Sliding catch that locks a fuse holder to a 35 mm rail. Datum: rail's face (y, back positive), holder's underside (z), pole's middle (x); mm.
- Rail: lower lip 1 thick, y 0 to 1, edge at z 23.6. It must snap in when pushed on and sit without play.
- Motion: 2.8 downwards, with stops both ways in the housing.
- Housing: inside x ±7.8, rear wall from y -6 to -4.7, open from z 12 to 23.35 over the whole inside width, front guide at y -7.65, floor at z 6.2, roof at z 28. Nothing may pass y 5.5.
- Stops: ribs at y -8.95 to -7.65 have their facing ends at z 16.7 and 21.5. At z 23.35 the housing's back steps out from y -4.7 to 0, which ends the upward travel.
- Coil spring: 3.8 in diameter, upright at y -11. Its top is at z 19.5 and pushes up with 4.5 to 9 N.
- The next pole's catch moves with it through a knurled 2.5 mm pin, 16 long, at y -2.2, z 13.3. The pin goes 8 into each pole from the seam between them at x ±8.9, so it ends at x ±0.9.
- A flat screwdriver from below pulls one of the two, with 18 N or a little more.
- 400,000 a year.

The catch slides on plastic and steel without grease, so acetal suits it. Its mould parts down the middle, with a slide for the screwdriver's eye and the pocket in the back.

The nose ends at z 25.6. Its back is a ramp, so the rail's lip pushes the catch down as the holder goes on. Its holding face slopes 15 degrees and meets the lip 1 mm before the catch is fully up. The spring therefore always pulls the holder tight, and small differences between rails are taken up.

A 1.3 mm flange runs inside the housing behind the front guide. Its lug carries the spring and meets the lower rib after 2.8 mm.

The tab below has a 7 x 2.8 mm eye for the screwdriver. A boss in front holds the pin to the next catch, and the rest is cored to keep the sections thin.

CAD program (CadQuery, mm):

```python
"""Rail catch."""

from math import radians, tan
import cadquery as cq

POLE = 17.8
BACK = 5.5
HEEL = -4.7
WALL = 1.3
SIDE = 1.1
DRAFT = 0.5
HALF = POLE / 2
INNER = HALF - SIDE
RAIL, RAIL_LIP = 35, 1
RAIL_LOW = 23.25
RAIL_TOP = 58.6
LINK_D = 2.5
LINK_LENGTH = 16
LINK_PRESS = 0.02
WIDE = INNER - 0.25
WEB = 0.7
CATCH_HALF, CATCH_LOW, WAIST_HALF, WAIST_LOW = 6.75, 15, 4.6, 11.7
CATCH_TRAVEL, CATCH_TIP, FLANGE_Y, LUG_Z, CATCH_ROOF = 2.8, 25.6, -7.55, 19.5, 28
WEDGE, WEDGE_RESERVE, TIE_Y, TIE_Z = 15, 1, -2.2, 13.3  # the nose takes up the play and wedges the rail's lip short of its stop
COIL_D = 3.8
COIL_Y = -11
COIL_Z = 6.2


def box(y0, y1, z0, z1):
    return [(y0, z0), (y1, z0), (y1, z1), (y0, z1)]


def drafted(outline, x0, x1):
    """A counterclockwise side outline, true at x0, drawn to x1 and narrowing by the draft."""
    inset = abs(x1 - x0) * tan(radians(DRAFT))
    corners = [cq.Vector(0, y, z) for y, z in outline]
    start, end = [], []
    for before, corner, after in zip(corners[-1:] + corners[:-1], corners, corners[1:] + corners[:1]):
        a, b = (corner - before).normalized(), (after - corner).normalized()
        shift = cq.Vector(1, 0, 0).cross(a + b) * (inset / (1 + a.dot(b)))
        start.append(corner + cq.Vector(x0, 0, 0))
        end.append(corner + shift + cq.Vector(x1, 0, 0))
    loops = [start, end]
    for k in range(len(corners)):
        loops.append([start[k - 1], start[k], end[k], end[k - 1]])
    faces = [cq.Face.makeFromWires(cq.Wire.makePolygon(loop, close=True)) for loop in loops]
    return cq.Workplane(obj=cq.Solid.makeSolid(cq.Shell.makeShell(faces)))


def both_sides(outline, half, start=0):
    """The same, drawn both ways from the pole's middle."""
    if start:
        return drafted(outline, half, start).union(drafted(outline, -half, -start))
    return drafted(outline, 0, half).union(drafted(outline, 0, -half))


def link_holes(y, z):
    """Blind holes for a link pin, from both sides."""
    right, left = (
        cq.Workplane("YZ", origin=(way * HALF, y, z))
        .circle((LINK_D - LINK_PRESS) / 2)
        .extrude(-way * (LINK_LENGTH / 2 + 0.3))
        for way in (1, -1)
    )
    return right.union(left)


def catch_openings(reach=1):
    """The eye for a screwdriver, and a pocket in the back."""
    eye, pocket = (
        cq.Workplane("XZ", origin=(0, y, z))
        .rect(width, height)
        .extrude(y - BACK - reach)
        .edges("|Y")
        .fillet(0.6)
        for y, z, width, height in ((2, 4.4, 7, 2.8), (2.6, (CATCH_LOW + RAIL_LOW) / 2 - 0.2, 2 * CATCH_HALF - 3, 5))
    )
    return eye.union(pocket)


face, rear, tab_front, tab_back = HEEL + 0.15, BACK - 0.1, 2.2, 4.4
root, tip = (RAIL_LIP + (z - RAIL_TOP + RAIL - WEDGE_RESERVE) * tan(radians(WEDGE)) for z in (RAIL_LOW, CATCH_TIP))
nose = [(face, CATCH_LOW), (rear, CATCH_LOW), (rear, RAIL_LOW - 0.3), (tip + 0.6, CATCH_TIP), (tip, CATCH_TIP), (root, RAIL_LOW), (face, RAIL_LOW)]
tab = [(face, WAIST_LOW), (face, WAIST_LOW - WALL), (tab_front, WAIST_LOW - WALL), (tab_front, 0.6), (tab_back, 1.6), (tab_back, WAIST_LOW)]
flange_back, flange_low, flange_top, lug_front = FLANGE_Y + WALL, COIL_Z + CATCH_TRAVEL + 0.3, CATCH_ROOF - 0.6, COIL_Y - COIL_D / 2
slide = [(FLANGE_Y, flange_low), (flange_back, flange_low), (flange_back, CATCH_LOW), (face + 0.1, CATCH_LOW), (face + 0.1, RAIL_LOW),
         (flange_back, RAIL_LOW), (flange_back, flange_top), (FLANGE_Y, flange_top), (FLANGE_Y, LUG_Z + 1.7),
         (lug_front, LUG_Z + 1.7), (lug_front, LUG_Z), (FLANGE_Y, LUG_Z)]  # runs inside the housing

result = (
    both_sides(nose, CATCH_HALF)
    .union(both_sides(tab, CATCH_HALF))
    .union(both_sides(slide, WIDE))
    .union(both_sides(box(tab_front + 0.1, tab_back - 0.1, WAIST_LOW - 0.5, CATCH_LOW + 0.5), WAIST_HALF))
    .union(both_sides(box(face + 0.1, tab_front + 0.5, WAIST_LOW - 0.5, CATCH_LOW + 0.5), WEB))
    .cut(both_sides(box(flange_back + 0.3, 0.8, CATCH_LOW + WALL, RAIL_LOW - WALL), WIDE, WEB))
    .union(both_sides(box(face + 0.05, TIE_Y + 2.4, WAIST_LOW - 0.4, CATCH_LOW + 0.4), CATCH_HALF))  # boss for the pin that links both catches
    .cut(catch_openings())
    .cut(link_holes(TIE_Y, TIE_Z))
)
```
